The shaft of a direct-drive propeller motor turns at up to 20,000 rpm and takes 40 N of upward pull. Heights are in mm above the motor's foot. Two bearings with 5 bore and inner rings 6.9 across lie at 2.5 to 7.5 and 15.5 to 20.5, with a loose spacer between them. From below, an M3 × 5 screw with a 0.5 washer must clamp both inner rings and the spacer against the shaft. The bell's hub, bored 5.5, sits from 21.5 to 27 and is pressed on. Above it come a propeller with a 5.05 bore, up to 35.5, and an M5 lock nut 7.1 high, which needs two full threads showing. Torque passes from hub to propeller directly. The bell must lift out of the bearings for service. Build 4,000 a year.

A long M5 stub above and an M3 thread inside a 5 mm journal leave little metal, so I turn the shaft from pre-hardened 42CrMo4 and grind the two fits.

The journal is 4.99 mm, a sliding fit, so the bell lifts off once the end screw is out. It stops at height 3, which is 0.5 mm short of the lower bearing's face. The washer therefore presses on the inner ring and never on the shaft. A collar 6.8 mm wide and 1 mm thick rests on the upper inner ring without reaching past it, and takes the nut's pull through the hub.

Above the collar, a 5.53 mm seat gives the hub 0.03 mm of press. The 5 mm stub ends at 45, which is 2.4 mm above the nut: two full threads and a chamfer. Below, the M3 thread is 5.5 mm deep and the screw enters 4 mm. Round it 12.5 mm² of steel is left, where thrust adds only 40 / 12.5 = 3.2 MPa to the screw's clamp.

The part in CadQuery (millimetres):

```python
"""Motor shaft."""

import math
import cadquery as cq

M3_CORE = 2.5
BEARING_W = 5
BEARING_Z = (2.5, 15.5)
TUBE_TOP = BEARING_Z[1] + BEARING_W
SEAT_Z = 27
SHAFT_D, JOURNAL_D, COLLAR_D, COLLAR_T, HUB_BORE, HUB_GRIP = 5, 4.99, 6.8, 1, 5.5, 0.03  # the journal slides in its bearings, so that the bell lifts off
SHAFT_TOP = 45
END_THREAD = 5.5
END_DRILL = 7.5
SHAFT_FOOT = BEARING_Z[0] + 0.5  # short of the lower bearing's face, so that the end screw clamps both inner rings and their spacer against the collar


def half_section(points):
    """A sketch of (radius, z) points, to be revolved about z."""
    return cq.Workplane("XZ").polyline(points).close()


def tapped_bore(thread, depth):
    """(radius, depth) of a blind M3 hole: thread, core hole and the drill's point."""
    return [(1.5, 0), (1.5, thread), (M3_CORE / 2, thread), (M3_CORE / 2, depth), (0, depth + M3_CORE / 2 / math.tan(math.radians(59)))]


journal, seat, stub, collar = JOURNAL_D / 2, (HUB_BORE + HUB_GRIP) / 2, SHAFT_D / 2, COLLAR_D / 2
bore = [(r, SHAFT_FOOT + z) for r, z in tapped_bore(END_THREAD, END_DRILL)]
shaft = half_section(bore[::-1] + [(journal - 0.3, SHAFT_FOOT), (journal, SHAFT_FOOT + 0.3), (journal, TUBE_TOP), (collar, TUBE_TOP), (collar, TUBE_TOP + COLLAR_T), (seat, TUBE_TOP + COLLAR_T),
                                   (seat, SEAT_Z - 1), (stub, SEAT_Z - 0.3), (stub, SHAFT_TOP - 0.6), (stub - 0.6, SHAFT_TOP), (0, SHAFT_TOP)]).revolve(360, (0, 0, 0), (0, 1, 0))

result = shaft
```
